At the driven end of a belt conveyor lane, this plate holds one of the two bearings between which the belt pulley turns. Take the shaft's axis as datum: the lane is a 40 mm square slotted profile that ends 53 mm before it and whose middle groove runs 10 mm above it. The plate lies flat on the profile's side. The 20 mm shaft passes through at about 93 rpm in a ball bearing of 20 x 32 x 7 mm, which the pulley's hub keeps from moving inward. A jammed belt pulls the bearing toward the lane with 400 N. Glass sheets pass 41 mm above the axis, and nothing may touch them. The plate on the lane's other side is the mirror image of this one; on some lanes it carries a sheet sensor's bracket on two M5 screws, 30 and 48 mm beyond the axis and 22 mm below it. Production needs 120 plates a year, for use in glass dust.

The plate has to hold a bearing square to the lane, so it is milled from 10 mm 6061-T6 tooling plate, whose faces are already flat.

The bearing is pressed into a seat 7 mm deep that opens toward the pulley. Behind it, a 28.5 mm hole leaves a shoulder 1.75 mm wide and 3 mm thick, so bearing and pulley shut each other in without a circlip. The shaft clears that hole by 4.25 mm all round.

Two M6 screws hold the plate on the groove, 78 and 148 mm before the axis. The belt pulls 10 mm below them, and their 70 mm spacing turns that moment into only 400 × 10 / 70 = 57 N across the lane.

The top edge stands 37 mm above the axis, 4 mm under the glass, and drops to 20 mm at the nose. Two M5 threads lie below and beyond the bearing, where the mirrored plate carries the sensor's bracket; on this plate nothing is screwed into them, so they can be left out. Anodising guards the faces against wear by dust.

The part in build123d (millimetres):

```python
"""Head plate left."""

import math
from build123d import *

CLEAR = {3: 3.4, 4: 4.5, 5: 5.5, 6: 6.6, 8: 9, 10: 11}  # ISO 273 medium
LEAD_IN = 0.5
PRESS = 0.02  # interference of the bearing's outer ring in its seat
LANE_Z = 881
AXIS_Z = 871
LANE_PLATE_T = 10
HEAD_PLATE_SCREWS = (-78, -148)
SHAFT_BEARING = (20, 32, 7)
FAR_EYE_SCREWS = (30, 48)
EYE_SCREW_Z = -22
X, Y, Z = Vector(1, 0, 0), Vector(0, 1, 0), Vector(0, 0, 1)
CUT = Mode.SUBTRACT


def at(origin, x=X, z=Z):
    return Location(Plane(origin, x_dir=x, z_dir=z))


def facing(points, out=Z):
    """A place at each point, with its z along out."""
    return [at(p, Y if abs(out.X) > 0.9 else X, out) for p in points]


def drill(d, depth, points=((0, 0, 0),), out=Z):
    """Holes into a face that looks along out."""
    with Locations(*facing(points, out)):
        Cylinder(d / 2, depth, align=(Align.CENTER, Align.CENTER, Align.MAX), mode=CUT)


def seat(d, depth, point, out=Z):
    """A bore that fits, with its lead-in."""
    drill(d, depth, [point], out)
    with Locations(*facing([point], out)):
        Cone(d / 2 - LEAD_IN, d / 2 + LEAD_IN, 2 * LEAD_IN, align=(Align.CENTER, Align.CENTER, Align.MAX), mode=CUT)


def rounded(points, radii, closed=False):
    """Lines through the points, with an arc at each corner that has a radius."""
    points, edges = [Vector(p) for p in points], []
    ring = [points[-1], *points, points[0]] if closed else points
    ends = []
    for before, corner, after, r in zip(ring, ring[1:], ring[2:], radii):
        a, b = (before - corner).normalized(), (after - corner).normalized()
        half = math.radians(a.get_angle(b)) / 2
        start, end = corner + a * (r / math.tan(half)), corner + b * (r / math.tan(half))
        ends += [start, end]
        if r:
            edges.append(Edge.make_three_point_arc(start, corner + (a + b).normalized() * (r / math.sin(half) - r), end))
    ends = [ends[-1], *ends[:-1]] if closed else [points[0], *ends, points[-1]]
    return edges + [Edge.make_line(a, b) for a, b in zip(ends[::2], ends[1::2]) if (a - b).length > 1e-6]


def outline(points, radii=0):
    """A closed sketch with rounded corners."""
    with BuildSketch() as sketch:
        make_face(rounded(points, radii if isinstance(radii, (list, tuple)) else [radii] * len(points), closed=True))
    return sketch.sketch


with BuildPart() as plate:
    extrude(outline([(-178, -58), (-50, -58), (0, -34), (60, -34), (60, 20), (40, 37), (-178, 37)], [3, 10, 10, 5, 5, 5, 3]), LANE_PLATE_T)
    drill(28.5, LANE_PLATE_T, [(0, 0, LANE_PLATE_T)])
    seat(SHAFT_BEARING[1] - PRESS, SHAFT_BEARING[2], (0, 0, LANE_PLATE_T))
    drill(CLEAR[6], LANE_PLATE_T, [(x, LANE_Z - AXIS_Z, LANE_PLATE_T) for x in HEAD_PLATE_SCREWS])
    drill(5, LANE_PLATE_T, [(x, EYE_SCREW_Z, LANE_PLATE_T) for x in FAR_EYE_SCREWS])

result = plate.part
```
